Please design the front half of a toy robot's chest, 200,000 a year, for indoor play. Datum (mm): x from the middle, z from the floor, y ahead of the joint with the rear half.

- Rear half: 2.3 mm screws at x ±25.2, z 178; ±28, 195.5; ±13.2, 217.6.
- Waist: 38 wide, front at y 8, with a slot back to y 6 from z 168.3 to 170.4.
- Neck: 14 square, between shoulders at z 220.7 and 222.7.
- Arm shafts: 12 diameter, through x ±46.5, z 218, rising 16° outward. Bearings have room from 16.5 to 24.3 inward of that point, between the arm's cap and its crank.
- Sensor board: front face y 17.5, screws x ±10.2, z 207.5.
- Main board: front face y 10.2, screws x ±15.5, z 176, pegs x ±17.8, z 202.3.
- Button: 11.8 diameter, z 205.6, flange seat y 22.3.
- Three 8 mm windows: x 0 and ±11, z 187.8, seats y 23.2.
- Charging plug: 2.5 diameter, z 173.6.

A hand may be pulled with 20 N, 98 mm from its shoulder.

One shell has to locate two boards, a button, three windows, the neck, the waist and both arms. A single ABS injection moulding does that without brackets, and 200,000 a year pays for the tool.

The wall is 1.8 mm, drafted 2° from the seam. Two decorative steps of 0.6 mm cross the lower chest. The inside is drawn back there too, so the wall keeps most of its thickness. The bib, sunk 0.6 mm into the upper chest, has no such match inside and leaves 1.2 mm.

Neck and waist sit in openings cut half into this shell, with 0.15 to 0.2 mm of clearance. Closing the rear half traps them without screws of their own. Each arm shaft runs in the skin and in a second wall further in, so that the pull at a hand is taken as a couple. Ribs join the two walls.

Screw bosses are cored against sink marks, and thin ribs tie the six at the joint to the wall. Solid pegs for the main board would be 3.5 mm thick on a 1.8 mm wall and show as sinks on the chest, so each of the two is a cross of ribs, 1 mm thick at the wall. The cross runs on through the 1.8 mm tip, since a round tip would overhang the gaps between the ribs and lock in the mould. Button and windows drop in from behind against flat seats, where the sensor board can hold them.

The model, in FreeCAD:

```python
"""Torso front. Here y points back, against the brief's y: the chest lies at negative y."""

import math
import FreeCAD as App
import Part
from FreeCAD import Vector

LEFT = 1
RIGHT = -1
SIDES = (LEFT, RIGHT)
WALL = 1.6
DRAFT = 2
PIN_DRAFT = 0.6
SHUT_OFF = 3
KISS = 0.1  # a window's core ends so far past the skin, where it shuts on the cavity
PILOT_R, PILOT_DEEP, BOSS_R = 0.9, 19, 2.3
REGISTER = 0.8  # a boss enters its sleeve so far
TIE = 0.95
SHOULDER_X, SHOULDER_Z, SHOULDER_TILT = 46.5, 218, 16
TORSO_ROWS = ((168.2, -27, 27, 25, 23, 2.3), (173, -30.5, 30.5, 27, 24.5, 2.3), (179, -33, 33, 28.2, 25.5, 2.3), (186, -34.5, 34.5, 29, 26.5, 2.2),
              (194, -34.5, 34.5, 28.5, 26.5, 2.2), (202, -33, 33, 27.2, 25.5, 2.3), (211, -30.5, 30.5, 25, 23, 2.4), (219, -28, 28, 21.5, 20, 2.6),
              (225, -24, 24, 16, 15, 2.7), (228, -20.5, 20.5, 9.5, 9.5, 2.7), (229.2, -17.5, 17.5, 4, 4, 2.7))
WAIST_Z = 168.2
WAIST_FRONT, WAIST_HALF = -6, 19  # the waist, front at the bottom of its slot
TORSO_WALL, STEP = 1.8, 0.6
BUTTON_AT = (0, 205.6)
BUTTON_R = 5.9
BUTTON_SEAT = -22.3
WINDOW_Z = 187.8
WINDOW_PITCH = 11
WINDOW_R = 4
WINDOW_SEAT = -23.2
WINDOWS = [(k * WINDOW_PITCH, WINDOW_Z) for k in (-1, 0, 1)]
SOCKET_AT = (0, 173.6)
SOCKET_HOLE_R = 2
BIB = ((-13.5, 196, 5), (13.5, 196, 5), (19, 226), (-19, 226))
CHEST_LINES = (((11.5, 179.8), (17, 176.6), (34, 182.6)), ((10.5, 177.4), (17.5, 172.6), (32, 179.4)))
COLLAR_Z, COLLAR_HALF = 222.5, 10.5
TORSO_SCREWS = [(side * x, z, 90 - side * tied) for x, z, tied in ((25.2, 178, 110), (28, 195.5, 90), (13.2, 217.6, -28)) for side in SIDES]
BOARD = 1.2
MAIN_Y = -10.2
MAIN_Z = 189.3
MAIN_HOLES, MAIN_PEGS = [(side * 15.5, -13.3) for side in SIDES], [(side * 17.8, 13) for side in SIDES]
SENSOR_Y, SENSOR_Z = -16.3, 196
SENSOR_HOLES = [(side * 10.2, 11.5) for side in SIDES]
NECK_KEY = 7
CAP_END = -16.5
HUB_R = 6
HUB_FACE = -24.3


def tan(degrees):
    return math.tan(math.radians(degrees))


def polar(radius, degrees, about=(0, 0)):
    return about[0] + radius * math.cos(math.radians(degrees)), about[1] + radius * math.sin(math.radians(degrees))


def unit(vector):
    return vector * (1 / vector.Length)


def totals(steps):
    """Running totals, from 0."""
    out = [0]
    for step in steps:
        out.append(out[-1] + step)
    return out


def interval(marks, s):
    """The index of the last mark that s has reached."""
    return sum(1 for mark in marks if mark <= s) - 1


def spot(at, high):
    """The point at (x, z) that lies so far in front of the seam."""
    return Vector(at[0], -high, at[1])


def box(u0, u1, v0, v1):
    return [(u0, v0), (u1, v0), (u1, v1), (u0, v1)]


def both_ways(half):
    """An outline from its right half."""
    return [*half, *((-p[0], *p[1:]) for p in half[::-1] if p[0])]


def contour(corners, high, inset=0):
    """A closed outline through corners (u, v) or (u, v, radius), moved inward by inset."""
    points = [Vector(c[0], c[1], 0) for c in corners]
    hand = math.copysign(1, sum(a.cross(b).z for a, b in zip(points, points[1:] + points[:1])))
    runs = []
    for k, corner in enumerate(corners):
        a, b = unit(points[k] - points[k - 1]), unit(points[(k + 1) % len(points)] - points[k])
        turn = math.atan2(a.cross(b).z, a.dot(b))
        into = unit(Vector(-a.y - b.y, a.x + b.x, 0))
        at = points[k] + into * (hand * inset / math.cos(turn / 2))
        if len(corner) > 2 and corner[2]:
            radius = max(corner[2] - inset * hand * math.copysign(1, turn), 0.15)
            lead, rise = radius * abs(math.tan(turn / 2)), radius * (1 / math.cos(turn / 2) - 1)
            runs.append([at - a * lead, at + into * math.copysign(rise, turn), at + b * lead])
        else:
            runs.append([at])
    runs = [[spot((p.x, p.y), high) for p in run] for run in runs]
    edges = []
    for run, following in zip(runs, runs[1:] + runs[:1]):
        if len(run) > 1:
            edges.append(Part.Arc(*run).toShape())
        edges.append(Part.LineSegment(run[-1], following[0]).toShape())
    return Part.Wire(edges)


def slab(corners, start, end, draft=PIN_DRAFT):
    """A drafted extrusion. The outline holds at start and shrinks toward end; a negative draft lets it grow."""
    return Part.makeLoft([contour(corners, start), contour(corners, end, abs(end - start) * tan(draft))], True, True)


def turned(at, profile):
    """A revolve of a closed profile of (radius, height) about the line along y through at."""
    points = [spot(at, high) + Vector(0.6, 0, 0.8) * radius for radius, high in profile]
    return Part.Face(Part.makePolygon(points + points[:1])).revolve(spot(at, 0), Vector(0, 1, 0), 360)


def peg(at, radius, start, end, draft=PIN_DRAFT):
    """A round pin or hole. The radius holds at start and grows toward end."""
    return turned(at, [(0, start), (radius, start), (radius + abs(end - start) * tan(draft), end), (0, end)])


def kissing(pins, surface):
    """Core pins that end at the skin, so that they shut on the cavity with their tips and not along their flanks."""
    limit = surface.translated(Vector(0, -KISS, 0))
    return [pin.common(limit) for pin in pins]


def pointed(radius, start, end):
    """The core of a bore that lies in the parting. It runs out in a cone past end, where a flat tip would rub on the cavity."""
    profile = [(0, start), (radius, start), (radius, end), (0, end + math.copysign(0.7 * radius, end - start))]
    points = [Vector(along, 0.6 * r, 0.8 * r) for r, along in profile]
    return Part.Face(Part.makePolygon(points + points[:1])).revolve(Vector(0, 0, 0), Vector(1, 0, 0), 360)


def boss(at, tip=-REGISTER):
    """A screw boss, cored down to the wall or as far as a core pin may reach."""
    root, floor, lean = tip + 33, tip + PILOT_DEEP, tan(PIN_DRAFT)
    return turned(at, [(PILOT_R + 0.2, tip), (BOSS_R - 0.25, tip), (BOSS_R, tip + 0.3), (BOSS_R + 33 * lean, root), (0, root),
                       (0, floor), (PILOT_R - PILOT_DEEP * lean, floor), (PILOT_R + 0.03, tip + 0.3)])


def between(rows, count):
    """Rows at even steps, on curves through the given ones that never overshoot them."""
    steps = [math.hypot(b[0] - a[0], max(abs(v - u) for u, v in zip(a[1:5], b[1:5]))) for a, b in zip(rows, rows[1:])]
    rates = [[(v - u) / h for u, v in zip(a, b)] for a, b, h in zip(rows, rows[1:], steps)]
    slopes = [rates[0], *([2 * p * q / (p + q) if p * q > 0 else 0 for p, q in zip(a, b)] for a, b in zip(rates, rates[1:])), rates[-1]]
    marks, out = totals(steps), []
    for i in range(count):
        s = marks[-1] * i / (count - 1)
        k = min(interval(marks, s), len(steps) - 1)
        t, h = (s - marks[k]) / steps[k], steps[k]
        out.append([(1 + 2 * t) * (1 - t) ** 2 * a + t * (1 - t) ** 2 * h * p + t * t * (3 - 2 * t) * b + t * t * (t - 1) * h * q
                    for a, b, p, q in zip(rows[k], rows[k + 1], slopes[k], slopes[k + 1])])
    return out


def spline(points, first_way, last_way):
    """A cubic spline through points at whole parameters, with the given derivatives at its ends."""
    last = len(points) - 1
    ways = [first_way, *((b - a) * 0.5 for a, b in zip(points, points[2:])), last_way]
    for _ in range(40):  # relaxes to an even curvature across each point
        for i in range(1, last):
            ways[i] = ((points[i + 1] - points[i - 1]) * 3 - ways[i - 1] - ways[i + 1]) * 0.25
    poles = [points[0], points[0] + ways[0] * (1 / 3)]
    for i in range(1, last):
        poles.append((points[i] + ways[i] * (1 / 3)) * 2 - (points[i + 1] - ways[i + 1] * (1 / 3)))
    poles += [points[-1] - ways[-1] * (1 / 3), points[-1]]
    curve = Part.BSplineCurve()
    curve.buildFromPolesMultsKnots(poles, [4] + [1] * (last - 1) + [4], [float(i) for i in range(last + 1)], False, 3)
    return curve.toShape()


def arch(row, lean, past):
    """One half section of a skin: a drafted superellipse that reaches past the seam."""
    along, near, far, depth, _, n = row
    mid, half = (near + far) / 2, (far - near) / 2
    slope, curve = min(tan(DRAFT), 0.3 * half / depth), [(-1, -past)]
    for k in range(201):
        c, s = -math.cos(k * math.pi / 200), math.sin(k * math.pi / 200)
        size = (abs(c) ** n + abs(s) ** n) ** (1 / n)
        curve.append((c / size, s / size * depth))
    curve.append((1, -past))
    fine = [spot((mid + u * (half - slope * w), along + lean * w), w) for u, w in curve]
    run = totals((b - a).Length for a, b in zip(fine, fine[1:]))
    points = [fine[0]]
    for k in range(1, 14):
        s = run[-1] * k / 14
        i = interval(run, s)
        points.append(fine[i] + (fine[i + 1] - fine[i]) * ((s - run[i]) / (run[i + 1] - run[i])))
    points.append(fine[-1])
    first_way, last_way = (unit(b - a) * (run[-1] / 14) for a, b in (fine[:2], fine[-2:]))
    return Part.Wire([spline(points, first_way, last_way), Part.LineSegment(fine[-1], fine[0]).toShape()])


def skin(rows, inset=0, count=20, open_start=0):
    """The front half of a lofted body; with inset, the smaller body that lies so far inside it."""
    first, last = rows[0][0], rows[-1][0]
    if inset:
        dense, low, top = between(rows, 240), first + inset * (not open_start), last - inset
        rows = []
        for z in (low, *(r[0] for r in dense[::3] if low + 0.05 < r[0] < top - 0.05), top):
            near = [(r, math.sqrt(max(inset ** 2 - (r[0] - z) ** 2, 0))) for r in dense if abs(r[0] - z) <= inset + 0.001]
            own = min(dense, key=lambda r: abs(r[0] - z))
            rows.append((z, max(r[1] + d for r, d in near), *(min(r[i] - d for r, d in near) for i in (2, 3, 4)), own[5]))
        if open_start:
            rows = [(first - open_start, *rows[0][1:])] + rows
    sections = [arch(r, tan(1.5) * (1 - 2 * (r[0] - first) / (last - first)), 1 + inset / 2) for r in between(rows, count)]
    return Part.makeLoft(sections, True, False, False, 8)


def tie(at, toward, reach=11):
    """A thin rib from a boss to the wall beside it."""
    start = 1.35
    return slab([polar(TIE / 2, toward + turn, polar(far, toward, at)) for far, turn in ((start, -90), (reach, -90), (reach, 90), (start, 90))], 0, 30, -0.5)


def screw_joints(places):
    return [boss(at) for at in places] + [tie(at[:2], at[2]) for at in places]


SHOULDER_AXIS = {side: App.Placement(Vector(side * SHOULDER_X, 0, SHOULDER_Z), App.Rotation(Vector(0, 1, 0), -side * SHOULDER_TILT)) for side in SIDES}
TORSO_ROOM_ROWS = tuple((z, near + cut, far - cut, front - cut, back - cut, n) for z, near, far, front, back, n in TORSO_ROWS for cut in [STEP * 1.5 * (z < 183)])


def below_line(line):
    return both_ways([(0, 160), (45, 160), (45, line[-1][1]), *((x, z, 3) for x, z in line[::-1])])[1:]


def collar_channel(wall):
    return both_ways([(COLLAR_HALF + wall * 0.5, COLLAR_Z - wall, 3 + wall), (COLLAR_HALF + 9 + wall, COLLAR_Z + 12)])


def on_shoulder(side, solid):
    """A feature drawn along the left shoulder's axis, placed on either shoulder."""
    if side == RIGHT:
        solid = solid.mirror(Vector(0, 0, 0), Vector(1, 0, 0))
    return solid.transformed(SHOULDER_AXIS[side].toMatrix())


def torso_outside():
    part = skin(TORSO_ROWS)
    for k, line in enumerate(CHEST_LINES):
        part = part.cut(slab(below_line(line), -2, 32, -1.2).cut(skin(TORSO_ROWS, STEP * (k + 1), open_start=2)))
    part = part.cut(slab(collar_channel(0), -2, 32, -1.2))
    return part.cut(slab(BIB, 12, 32, -2).cut(skin(TORSO_ROWS, STEP)))


def on_main(at):
    return -at[0], MAIN_Z + at[1]


def on_sensor(at):
    return at[0], SENSOR_Z + at[1]


def torso_hollow():
    # The inside of the torso
    part = skin(TORSO_ROOM_ROWS, TORSO_WALL)
    part = part.cut(slab(collar_channel(WALL), -3, 32, -1.2))
    part = part.fuse(Part.makeBox(600, 80, 600, Vector(-300, 0, -300)))  # all that lies across the seam
    part = part.fuse(slab(box(-WAIST_HALF - 0.2, WAIST_HALF + 0.2, WAIST_Z - 3, WAIST_Z + 4), -WAIST_FRONT + 0.2, -2, -SHUT_OFF))
    part = part.fuse(slab(box(-NECK_KEY - 0.2, NECK_KEY + 0.2, COLLAR_Z - 4, COLLAR_Z + 3), NECK_KEY + 0.15, -2, -SHUT_OFF))
    for arm in SIDES:
        part = part.cut(on_shoulder(arm, slab(box(HUB_FACE + 0.45, HUB_FACE + 1.65, -9.3, 9.3), 0, 30, -0.5)))  # inner shoulder bearing
        part = part.cut([on_shoulder(arm, slab(box(HUB_FACE + 1, CAP_END + 2, *sorted((way * 8.1, way * 9.2))), 0, 30, -0.5)) for way in SIDES])
        part = part.fuse(on_shoulder(arm, pointed(HUB_R + 0.15, HUB_FACE - 2, CAP_END + 2)))
    part = part.cut(screw_joints(TORSO_SCREWS))
    part = part.cut([boss(on_main(at), -MAIN_Y) for at in MAIN_HOLES] + [boss(on_sensor(at), -SENSOR_Y + BOARD) for at in SENSOR_HOLES])
    for x, z in map(on_main, MAIN_PEGS):  # each peg is cut to a cross from tip to wall, against sinks and undercuts
        pin = turned((x, z), [(0, -MAIN_Y - 2), (0.7, -MAIN_Y - 2), (0.9, -MAIN_Y - 1.5), (0.9, -MAIN_Y), (1.6, -MAIN_Y), (1.85, 32), (0, 32)])
        part = part.cut([pin.common(slab(box(x - u, x + u, z - v, z + v), -MAIN_Y - 3, 33, -0.5)) for u, v in ((3, 0.38), (0.38, 3))])
    part = part.cut([peg(at, WINDOW_R + 1.6, -WINDOW_SEAT, 34) for at in WINDOWS] + [peg(BUTTON_AT, BUTTON_R + 1.5, -BUTTON_SEAT, 34)])
    part = part.cut(slab(box(-WINDOW_PITCH, WINDOW_PITCH, WINDOW_Z - 3, WINDOW_Z + 3), 0.2 - WINDOW_SEAT, 34, -PIN_DRAFT))
    part = part.fuse(kissing([peg(at, WINDOW_R + 0.1, 32, 20, 0.5) for at in WINDOWS], skin(TORSO_ROWS)))
    part = part.fuse(kissing([peg(BUTTON_AT, BUTTON_R + 0.2, 30, 20, 0.5)], skin(TORSO_ROWS, STEP)))
    return part.fuse(kissing([peg(SOCKET_AT, SOCKET_HOLE_R, 30, 20, 0)], skin(TORSO_ROWS, STEP * len(CHEST_LINES), open_start=2)))


outside = torso_outside()
hollow = torso_hollow()

result = outside.cut(hollow).removeSplitter()
Part.show(result)
```
